- A heated bay is longer than the block that stands in it. This piece fills the space behind the block and forms the bay's rear wall.
- Sizes in mm from the block's rear face and the floor under the block.
- Block: 95 wide, 51 high, needs 0.5 of play behind it.
- Bay: 96 wide, rear wall 24.5 behind the block, corners of radius 1.5, bottom edge rounded to radius 0.8.
- The bay's floor drops by 2, in a step whose foot is 0.2 behind the block.
- Fingers must reach the top of the block's rear face to draw out a cold block.
- A probe or thermometer of 4 mm should stand upright in it and read the bay's temperature.
- Up to 105 °C; it comes out without tools for cleaning.
- One in each heater, 3,000 heaters a year.

The bar has to follow the bay's temperature and lift out for wiping, so it is a loose piece of solid aluminium, milled from 6061 bar.

It measures 95 × 23.5 mm, which leaves 0.5 mm on every side. At 53 mm high it stands on the lower floor and ends level with the block. The step in front of its foot stops it from creeping forwards and pinching the block. A 0.3 mm chamfer round the foot helps it clear the bay's bottom edge.

The finger notch is 87 mm wide, 13.5 mm long and 6 mm deep, open towards the block. Its 2.5 mm corners suit an ordinary end mill.

The probe well is 4.2 mm across and 25 mm deep, 7 mm behind the bar's middle. That leaves 3.1 mm of metal to the notch and 2.6 mm to the rear face. The solid bar weighs 0.30 kg and slows warming, which I accept for the well and the grip.

CAD program (CadQuery, mm):

```python
"""Probe bar. The bay's rear wall, with a finger notch behind the block and a well for a probe or thermometer.

The origin is the middle of the bar's foot: 12.25 behind the block's rear face and 2 below the floor under the block. +Y points to the rear.
"""

from math import radians, tan
import cadquery as cq

BLOCK_W = 95
BLOCK_H = 51
BLOCK_R = 1
POINT = tan(radians(31))  # depth of a 118 degree drill point for each mm of radius
BAR_L, BAR_NOTCH_W, BAR_NOTCH_L, BAR_NOTCH_DEPTH, BAR_NOTCH_R = 23.5, 87, 13.5, 6, 2.5
PROBE_D, PROBE_DEPTH, PROBE_Y = 4.2, 25, 7
BAR_STEP = 2  # the bar stands behind a step of the floor, and lifts out for cleaning
BAR_H = BLOCK_H + BAR_STEP


def drilled(d, depth, lead):
    """A drilled hole down from z = 0, with its point and a lead-in."""
    r = d / 2
    return (
        cq.Workplane("XZ")
        .polyline([(0, 0), (r + lead, 0), (r, -lead), (r, -depth), (0, -depth - r * POINT)])
        .close()
        .revolve(360, (0, 0), (0, 1))
    )


notch = (
    cq.Workplane("XY", origin=(0, -BAR_L / 2, BAR_H - BAR_NOTCH_DEPTH))
    .rect(BAR_NOTCH_W, 2 * BAR_NOTCH_L)
    .extrude(BAR_NOTCH_DEPTH)
    .edges("|Z")
    .fillet(BAR_NOTCH_R)
)

bar = (
    cq.Workplane("XY")
    .rect(BLOCK_W, BAR_L)
    .extrude(BAR_H)
    .edges("|Z")
    .fillet(BLOCK_R)
    .faces("<Z")
    .edges()
    .chamfer(0.3)
    .cut(notch)
    .cut(drilled(PROBE_D, PROBE_DEPTH, lead=0.2).translate((0, PROBE_Y, BAR_H)))
)

result = bar
```
